Under a robot's forearm a plastic holder grips the end of a cable conduit. It hangs from this bracket, which is fixed to an upright pad on the arm's side.

With the origin at the centre of the holder's seat, x along the arm, y toward the pad and z up, the pad's face is at y = 22 mm. It has M6 threads at x = −40 and −17, z = 24. Two more, at x = 3 and 27 on the same line, must stay free for customers' hoses. The holder's foot is 36 mm along x by 20 mm, with M5 threads at x = ±11, and faces up against z = 0. The conduit runs along y, 36 mm below, and pulls with up to 50 N in any direction. Quantity is 1,000 a year, for a welding shop.

An upright pad and a level seat call for an angle. One bend in 3.04 mm DC01 sheet makes it, after laser cutting, and zinc plating follows. The inside radius is 3 mm, about the sheet's thickness, which soft steel takes without cracking.

The upright leg is 43 mm wide and ends at x = −7, so both spare threads stay open. The level foot widens to 72 mm past the bend and reaches x = 22, which backs the holder's whole foot. Its two screws drop in from above, where a driver reaches them.

The worst pull is nearly along the conduit, on a lever of √(60² + 20²) = 63 mm to the pad screws. Across their two holes 29.8 mm of leg is left, so the stress is 50 × 63/(29.8 × 3.04²/6) = 69 MPa. A thinner sheet would hold too, but would swing more with the conduit.

The model, in FreeCAD:

```python
"""Upper bracket. Its origin is the centre of the holder's seat; ARM_PAD, UPPER_CLAMP_AT, BRACKET_LEG and BRACKET_FOOT are measured from a point in the arm, from which that centre lies at (216, -98, -50)."""

import math
import FreeCAD as App
import Part
from FreeCAD import Vector

CLEARANCE = {3: 3.4, 4: 4.5, 5: 5.5, 6: 6.6, 8: 9.0, 10: 11.0, 20: 22.0}  # ISO 273 medium

SHEET = 3.04
CLAMP_R = 36
CLAMP_BOLTS = [(0, 11), (0, -11)]
ARM_PAD = Vector(208, -76, -26)
ARM_PAD_BOLTS = [(-32, 0), (-9, 0)]
UPPER_CLAMP_AT = Vector(216, -98, -86)
BRACKET_LEG, BRACKET_FOOT, BRACKET_BEND = (166, 209, -15), (238, -114), 3  # x from and to, top; x to, y to; inner radius

UPPER_BRACKET_PLACE = UPPER_CLAMP_AT + Vector(0, 0, CLAMP_R)


def bracket_foot():
    """The upper bracket's flat part, from the two ends of its bend."""
    x, y, _ = UPPER_BRACKET_PLACE
    (x0, x1, _), (x2, edge), root = BRACKET_LEG, BRACKET_FOOT, ARM_PAD.y - y - SHEET - BRACKET_BEND
    return [(x0 - x, root), (x1 - x, root), (x1 - x, root - 2), (x2 - x, root - 2), (x2 - x, edge - y), (x0 - x, edge - y)]


def bend(x, y, z, radius):
    """A quarter arc about (y, z), from straight below to the +Y side."""
    d = radius * math.sqrt(0.5)
    return Part.Arc(Vector(x, y, z - radius), Vector(x, y + d, z - d), Vector(x, y + radius, z)).toShape()


foot, r = bracket_foot(), BRACKET_BEND
(x0, root), (x1, _), top = *foot[:2], BRACKET_LEG[2] - UPPER_BRACKET_PLACE.z
wall = root + SHEET + r

upright = Part.makePolygon([
    Vector(x0, wall, SHEET + r),
    Vector(x0, wall, top),
    Vector(x0, wall - SHEET, top),
    Vector(x0, wall - SHEET, SHEET + r),
])
profile = Part.Wire([
    bend(x0, root, SHEET + r, SHEET + r),
    *upright.Edges,
    bend(x0, root, SHEET + r, r),
    Part.makeLine(Vector(x0, root, SHEET), Vector(x0, root, 0)),
])
leg = Part.Face(profile).extrude(Vector(x1 - x0, 0, 0))

points = [Vector(x, y, 0) for x, y in foot]
plate = Part.Face(Part.makePolygon(points + points[:1])).extrude(Vector(0, 0, SHEET))
x2, edge = foot[4]
corners = [
    e for e in plate.Edges
    if e.BoundBox.ZLength > SHEET / 2
    and (abs(e.CenterOfMass.x - x2) < 0.01 or abs(e.CenterOfMass.y - edge) < 0.01)
]
plate = plate.makeFillet(4, corners)

bracket = leg.fuse(plate).removeSplitter()

pad = ARM_PAD - UPPER_BRACKET_PLACE
holes = [
    Part.makeCylinder(CLEARANCE[6] / 2, SHEET, pad + Vector(u, 0, v), Vector(0, -1, 0))
    for u, v in ARM_PAD_BOLTS
]
# the clamp is turned a quarter, so its bolts lie along X
holes += [Part.makeCylinder(CLEARANCE[5] / 2, SHEET, Vector(v, -u, 0)) for u, v in CLAMP_BOLTS]

result = bracket.cut(holes)
Part.show(result)
```
